Under the front right arm of a small quadcopter, one piece must close the drive's channel and stand the aircraft on the floor, 37 mm below the arm's top face. Measured from the hinge axis at that face (x toward the rotor), the arm's open underside is at z = -9.2, 12.2 mm wide and 10.4 mm inside, with a 7.8 mm radius pod at x = 76 whose bore is 6.85 mm in radius; its bosses, with 1.1 mm holes, stand at (76, ±8.3) and (18, 0). The body's floor lies 0.2 mm under the arm's root: with the arm open its edge crosses the channel aslant, from about x = 4.5 on the aft side to x = 11 on the front side, and with the arm folded it reaches about x = 10 on the side toward the body, so the piece must start beyond x = 11. In the pod sits a gear cup of 5.6 mm radius under a flange at z = -5.7, squared to 8.6 mm wide toward the hinge and with its floor at z = -9.2, where the piece must hold it up, and an 8 mm motor lies with its lowest line at z = -9.05 and must be pressed up into a saddle at x = 56.1; a hard landing puts 10 N sideways on the foot, and we need 300,000 a year.

The foot's 10 N acts 25.7 mm below the leg's base and bends it with about 260 N mm. Two screws in a thin plate would carry that badly. I therefore add a ring, 5.7 to 6.8 mm in radius, that stands inside the pod's bore and leads the bending into its wall. It is open toward the motor, where the squared cup passes.

The piece is one ABS moulding. The plate is 1.1 mm thick along the arm and thickens over an 8 mm ramp to 2.1 mm under the pod. It starts at x = 13.5, clear of the body's floor, so with the arm open the channel's hinge end stays open for about 3 mm on the front side and 9 mm on the aft side; most of this gap no plate could close, as it would meet the floor when the arm folds. The leg tapers to 0.58 of its size at the foot and is hollow from above with walls of about 1 mm, so that it cools fairly evenly and draws from the mould. Near the base the hollow stays inside the ring, which so stands on solid plate; there the two corners farthest from the rotor axis are up to about 2 mm thick, cool last and may sink a little.

A 0.19 mm pad at x = 56.1 pushes the motor 0.04 mm into its saddle. Two 1 mm lips locate the plate in the channel with 0.12 mm to each side. Six 2 mm holes ventilate the motor.

CAD program (CadQuery, mm):

```python
"""Front right leg cover."""

import math
import cadquery as cq

WALL = 1.0
RIB = 1.2
ARM_WALL = 0.9
COVER_WALL = 1.1
DRAFT = 1.0
PIN_DRAFT = 0.6
CLEAR_D = 1.6
LEAD_IN = 0.35
PINCH = 0.04
LENGTH, SWEEP, HALF, TOP, SADDLE = 76, 31, 6.1, 37, 19.9  # the front arm
ARM_DEPTH = 9.2
VENT_D = 2.0
VENT_PITCH = 3.8
POD_R = 7.8
EAR_D = 3.4
EAR_Y = 8.3
COVER_START, COVER_INSET, COVER_SCREW_X, COVER_LIP, COVER_VENTS = 13.5, 0.6, 18, (32, 28), (4, 3, 2)
LEG = [(-3.2, -5.3), (-0.3, -7.7), (5.7, -5.1), (6.0, -2.6), (3.0, -0.4), (-2.6, -1.8)]  # x outward, y aft on the aircraft, from the rotor axis: the leg stands ahead of it
FOOT_SCALE, FOOT_AT, FOOT_ROUND = 0.58, (0.9, -2.0), 1.2
LEG_BASE, LEG_RAMP = 2.1, 8
SPIGOT_R, SPIGOT_TOP = (5.7, 6.8), -5.85  # the leg's ring inside the pod
MOTOR_D = 8
MOTOR_LENGTH = 16
MOTOR_FACE = -7.6
MOTOR_Z = -5.05
CUP_BLOCK = 8.6


def tan(degrees):
    return math.tan(math.radians(degrees))


def inset(points, by):
    """A counter-clockwise outline with each edge moved inward."""
    lines = []
    for (ax, ay), (bx, by_) in zip(points, [*points[1:], points[0]]):
        length = math.hypot(bx - ax, by_ - ay)
        nx, ny = (ay - by_) / length, (bx - ax) / length
        lines.append((nx, ny, nx * ax + ny * ay + by))
    return [((c * e - b * f) / (a * e - b * d), (a * f - c * d) / (a * e - b * d)) for (a, b, c), (d, e, f) in zip([lines[-1], *lines], lines)]


def turned(profile):
    """A body of revolution about z from its (radius, height) corners."""
    return cq.Workplane("XZ").polyline(profile).close().revolve(360, (0, 0, 0), (0, 1, 0))


def peg(d, root, tip, draft=PIN_DRAFT):
    """A boss, or the core pin of a hole: d across at its tip and wider toward its root."""
    return turned([(0, root), (d / 2 + abs(tip - root) * tan(draft), root), (d / 2, tip), (0, tip)])


def arm_cover():
    """The plate under an arm; two lips locate it in the channel, and a pad holds the motor up in its saddle."""
    top = cq.Workplane("XY", origin=(0, 0, -ARM_DEPTH))
    pod_end = top.center(LENGTH, 0)
    cover = (
        top.center((COVER_START + LENGTH) / 2, 0)
        .rect(LENGTH - COVER_START, 2 * (HALF - COVER_INSET))
        .extrude(-LEG_BASE)
        .edges("|Z")
        .fillet(1.5)
        .union(pod_end.circle(POD_R).extrude(-LEG_BASE))
        .union(pod_end.slot2D(2 * EAR_Y + EAR_D, EAR_D, 90).extrude(-LEG_BASE))
    )
    screws = [(LENGTH, -EAR_Y), (LENGTH, EAR_Y), (COVER_SCREW_X, 0)]
    cover = cover.cut(top.pushPoints(screws).circle(CLEAR_D / 2).extrude(-LEG_BASE))
    cover = cover.cut(
        top.center(LENGTH + MOTOR_FACE - MOTOR_LENGTH / 2 - 1, 0)
        .rarray(VENT_PITCH, *COVER_VENTS)
        .circle(VENT_D / 2)
        .extrude(-LEG_BASE)
    )

    # a ramp leads from the plate down to the leg's base
    under, pod = -ARM_DEPTH - COVER_WALL, LENGTH - POD_R + 1
    cover = cover.cut(
        cq.Workplane("XZ")
        .polyline([(0, under), (0, -ARM_DEPTH - LEG_BASE), (pod, -ARM_DEPTH - LEG_BASE), (pod - LEG_RAMP, under)])
        .close()
        .extrude(HALF, both=True)
    )

    pad = top.center(LENGTH - SADDLE, 0).box(
        RIB, 1.6, ARM_DEPTH + MOTOR_Z - MOTOR_D / 2 + PINCH, centered=(True, True, False)
    )
    lip = HALF - ARM_WALL - 0.12
    lip_x0, lip_x1 = COVER_LIP[0], LENGTH - COVER_LIP[1]
    lips = top.pushPoints([((lip_x0 + lip_x1) / 2, side * (lip - COVER_WALL / 2)) for side in (-1, 1)]).box(
        lip_x1 - lip_x0, COVER_WALL, 1, centered=(True, True, False)
    )
    return cover.union(pad).union(lips)


def leg_body(wall=0.0):
    """The tapering leg in the front right arm's frame; with a wall, its hollow."""
    floor = -TOP
    foot = [(FOOT_AT[0] + x * FOOT_SCALE, FOOT_AT[1] + y * FOOT_SCALE) for x, y in LEG]
    if wall:
        bottom, foot_inset = floor + 1.5, wall
        top, leg_inset = 0.1 - ARM_DEPTH, wall + 0.15
    else:
        bottom, foot_inset = floor, 0.05
        top, leg_inset = 0.5 - ARM_DEPTH - LEG_BASE, 0
    leg = (
        cq.Workplane("XY", origin=(0, 0, bottom))
        .polyline(inset(foot, foot_inset))
        .close()
        .workplane(offset=top - bottom)
        .polyline(inset(LEG, leg_inset))
        .close()
        .loft(ruled=True)
    )
    if not wall:
        leg = leg.faces("<Z").edges().fillet(FOOT_ROUND)
    leg = leg.rotate((0, 0, 0), (0, 0, 1), SWEEP)
    if wall:
        leg = leg.intersect(peg(2 * (SPIGOT_R[0] + WALL - wall) - 0.8, 0, floor))
    return leg.translate((LENGTH, 0, 0))


def leg_spigot():
    """A ring that stands in the pod round the gear cup, open toward the motor. It leads the leg's bending into the arm."""
    inner, outer = SPIGOT_R
    ring = turned([(inner, -ARM_DEPTH), (outer, -ARM_DEPTH), (outer - 0.03, SPIGOT_TOP - LEAD_IN), (outer - LEAD_IN, SPIGOT_TOP), (inner + 0.04, SPIGOT_TOP)])
    half = CUP_BLOCK / 2 + 0.3
    wide = half + ARM_DEPTH * tan(DRAFT)
    opening = (
        cq.Workplane("YZ", origin=(-POD_R, 0, 0))
        .polyline([(-half, -ARM_DEPTH), (half, -ARM_DEPTH), (wide, 0), (-wide, 0)])
        .close()
        .extrude(POD_R)
    )
    return ring.cut(opening)


def make_front_right_cover():
    return (
        arm_cover()
        .union(leg_body())
        .cut(leg_body(WALL))
        .union(leg_spigot().translate((LENGTH, 0, 0)))
    )


result = make_front_right_cover()
```
